The camera head of an underwater vehicle turns on a drive at one end and on an M8 bolt at the other. Your part carries the bolt's end. Allow 20 N at the bolt in any direction square to its axis, and let the float above rest on the part in air.

Datum: the lower edge of a bulkhead's front face, in the plane of its two M4 screws. The screws come forward out of the bulkhead at heights 12 and 48, and reach 10 mm in. The pivot's axis lies 91 ahead and 71 up, square to that plane. The bolt runs in a flanged plastic bush, 8 x 10 x 10, flange 1 mm thick; the bolt's head begins 7.5 mm outboard.

A float's underside lies at height 61. It has a notch from 63.5 to 118.5 ahead, up to 98.5, its upper corners rounded by 26.5. Inboard, a cable loop begins at 18 mm. Sea water, 25 a year.

A flat bracket in the plane of the screws is enough: 20 N on an arm of up to 115 mm is 2.3 N m, which pulls the upper screw with under 50 N. So I rout it from 12 mm polypropylene, which doesn't corrode, and tap the foot's edge 15 mm deep for M4.

Half the thickness plus the bush's flange comes to 7 mm, so the bolt's head has 0.5 mm of play. The bush presses into a reamed 9.97 mm seat.

The foot is 59 mm high and its arm stays 2 mm under the float. The head then rises into the float's notch. It is 54 mm across and ends 0.5 mm below the notch's top, so that the float settles on it in air. The round between arm and head is only 2 mm: it clears the float's lower corner at the notch by 0.5 mm, and by 0.4 mm once the float has settled. A 6 mm round would run 0.8 mm into that corner and hold the float up. The lower edge slopes up towards the front, where the moment is small. Edges are rounded by 2 mm.

CAD program (CadQuery, mm):

```python
"""Pivot bracket. X runs ahead, Y up and Z outboard; the brief's datum lies at X 461, Y 135, Z 0."""

import cadquery as cq

PITCH = {2: 0.4, 3: 0.5, 4: 0.7, 5: 0.8, 6: 1, 8: 1.25}  # ISO coarse threads
PIVOT_SEAT = 9.97
YELLOW_T = 12
BLACK_T = 15
FINGER_EDGE = 2
BULKHEAD_X = (233.5, 453.5)
BULKHEAD_BOTTOM = 135
FRAME_THREAD = 15  # depth tapped in the plates' edges
TILT_X = 552
TILT_Z = 206
TILT_FLANGE = 54
PIVOT_SCREW_Z = (147, 183)


def tapped(part, plane, points, size, depth):
    """A blind thread, with its core hole three pitches deeper."""
    pitch = PITCH[size]
    for d, deep in [(size, depth), (size - pitch, depth + 3 * pitch)]:
        part = part.copyWorkplane(plane).pushPoints(points).circle(d / 2).cutBlind(deep)
    return part


def pivot_bracket_plate():
    """Its head bears the float above it in air."""
    x0, r = BULKHEAD_X[1] + BLACK_T / 2, TILT_FLANGE / 2
    points = [
        (x0, BULKHEAD_BOTTOM, 0),
        (x0 + 25, BULKHEAD_BOTTOM, 10),
        (TILT_X + r, TILT_Z - r, 20),
        (TILT_X + r, TILT_Z + r, r - 1),
        (TILT_X - r, TILT_Z + r, r - 1),
        (TILT_X - r, 194, 2),  # a 6 mm round would run into the float's corner
        (x0, 194, 0),
    ]
    plate = cq.Workplane("XY").polyline([p[:2] for p in points]).close().extrude(YELLOW_T / 2, both=True)
    for x, y, radius in points:
        if radius:
            plate = plate.edges("|Z").edges(cq.selectors.NearestToPointSelector((x, y, 0))).fillet(radius)
    return plate


bracket = (
    pivot_bracket_plate()
    .faces("|Z").edges().fillet(FINGER_EDGE)
    .faces(">Z").workplane(origin=(TILT_X, TILT_Z, 0)).hole(PIVOT_SEAT)
)
back = cq.Workplane("YZ", origin=(BULKHEAD_X[1] + BLACK_T / 2, 0, 0))
bracket = tapped(bracket, back, [(y, 0) for y in PIVOT_SCREW_Z], 4, FRAME_THREAD)

result = bracket
```
